This part holds a plastic tray by its flange while film is pressed onto it and cut. Origin: tray centre, at the height of the ledges it rests on (mm).

1. Tray: 227 x 178, corner radius 24, flange 8 wide.
2. Two silicone seals follow the tray's edge, one centred 4 inside it and one 10 outside. Each has a head 7 wide and 5 high, and a ribbed foot for a groove 4 wide and 7 deep.
3. The seals' tops lie at z = 19.
4. A knife runs 2.5 to 3.5 outside the tray's edge and stops at z = 15.5. Leave 3 or more below it.
5. The ledges' inner edges are at x = ±125. On them stand screw heads, 7 in diameter and 4 high, at (±134, 90). Their pitch varies by up to 3.
6. It lifts off by hand and is washed daily.
7. Load: 510 N down, shared by both seals.
8. 400 a year.

Seals 5 mm high under a plane at z = 19 make the plate 14 mm thick. I mill it from 6061-T6 and anodise it: light to lift out, and fit for washing.

The 212 x 163 mm opening supports nearly the whole flange. Both grooves keep full walls, 1.5 mm at the thinnest, so the ribbed feet grip on two sides. Between them a channel 7 mm wide and 3 mm deep leaves 4.5 mm under the knife.

At 280 x 226 mm the plate overlaps each ledge by 15 mm. Half the load on a long side gives 255 x 250 / 8 = 8 N m. Even the 7 mm under the grooves, taken alone across the 31.5 mm bar, sees only 31 MPa.

The left screw head enters a round 7.3 mm seat, which sets the position. The right one enters a slot of the same width, open to the side, so the pitch can vary. Both have a 0.8 mm lead-in. A 4 mm blind hole sits in the front face.

The model, in FreeCAD:

```python
"""Die."""

import FreeCAD as App
import Part
from FreeCAD import Vector

TRAY_W, TRAY_D, TRAY_R, FLANGE_W = 227, 178, 24, 8  # the stock 227 x 178 PP tray, which sets the size of the rings
DIE_W = 280
DIE_D = 226
DIE_T = 14
DIE_HOLE_D = 4
DIE_HOLE_DEPTH = 7
OPENING, INNER_RING, OUTER_RING = 0.5 - FLANGE_W, -FLANGE_W / 2, 10
GASKET_W = 7
GROOVE_W = 4
GROOVE_DEPTH = 7
CHANNEL_RING, CHANNEL_W, CHANNEL_DEPTH = (INNER_RING + OUTER_RING) / 2, OUTER_RING - INNER_RING - GASKET_W, 3  # under the knife
STUD_X = 134
STUD_Y = 90
STUD_SEAT_D = 7.3
STUD_SEAT_DEPTH = 5
STUD_LEAD = 0.8
STUD_FLOAT = 3  # the right seat is a slot, open to the side: the pitch of the screw heads on the ledges may be so far off
EDGE_BREAK = 0.3


def outline(out, depth):
    """The tray's edge, moved so far outward, as a block from the die's top down."""
    w, d = TRAY_W + 2 * out, TRAY_D + 2 * out
    block = Part.makeBox(w, d, depth, Vector(-w / 2, -d / 2, DIE_T - depth))
    return block.makeFillet(TRAY_R + out, [e for e in block.Edges if e.BoundBox.ZLength > depth / 2])


def ring(out, width, depth):
    return outline(out + width / 2, depth).cut(outline(out - width / 2, depth))


die = Part.makeBox(DIE_W, DIE_D, DIE_T, Vector(-DIE_W / 2, -DIE_D / 2, 0)).cut(outline(OPENING, DIE_T))
die = die.makeChamfer(EDGE_BREAK, [e for e in die.Edges if e.BoundBox.ZMin > DIE_T - 0.1])
for out, width, depth in (INNER_RING, GROOVE_W, GROOVE_DEPTH), (OUTER_RING, GROOVE_W, GROOVE_DEPTH), (CHANNEL_RING, CHANNEL_W, CHANNEL_DEPTH):
    die = die.cut(ring(out, width, depth))

# half the section of a stud seat, with its lead-in
seat_r = STUD_SEAT_D / 2
section = Part.Face(Part.makePolygon([
    Vector(0, 0, 0),
    Vector(0, seat_r + STUD_LEAD, 0),
    Vector(0, seat_r, STUD_LEAD),
    Vector(0, seat_r, STUD_SEAT_DEPTH),
    Vector(0, 0, STUD_SEAT_DEPTH),
    Vector(0, 0, 0),
]))
seat = section.revolve(Vector(0, 0, 0), Vector(0, 0, 1), 360)
seat.translate(Vector(-STUD_X, STUD_Y, 0))
die = die.cut(seat)

# the slot and its lead-in
slot_end = section.revolve(Vector(0, 0, 0), Vector(0, 0, 1), 180)
slot_side = section.extrude(Vector(2 * (DIE_W / 2 - STUD_X + STUD_FLOAT), 0, 0))
slot = slot_end.multiFuse([slot_side, slot_side.mirror(Vector(0, 0, 0), Vector(0, 1, 0))]).removeSplitter()
slot.translate(Vector(STUD_X - STUD_FLOAT, STUD_Y, 0))
die = die.cut(slot)

die = die.cut(Part.makeCylinder(DIE_HOLE_D / 2, DIE_HOLE_DEPTH, Vector(0, -DIE_D / 2, DIE_T / 2), Vector(0, 1, 0)))

result = die.removeSplitter()
Part.show(result)
```
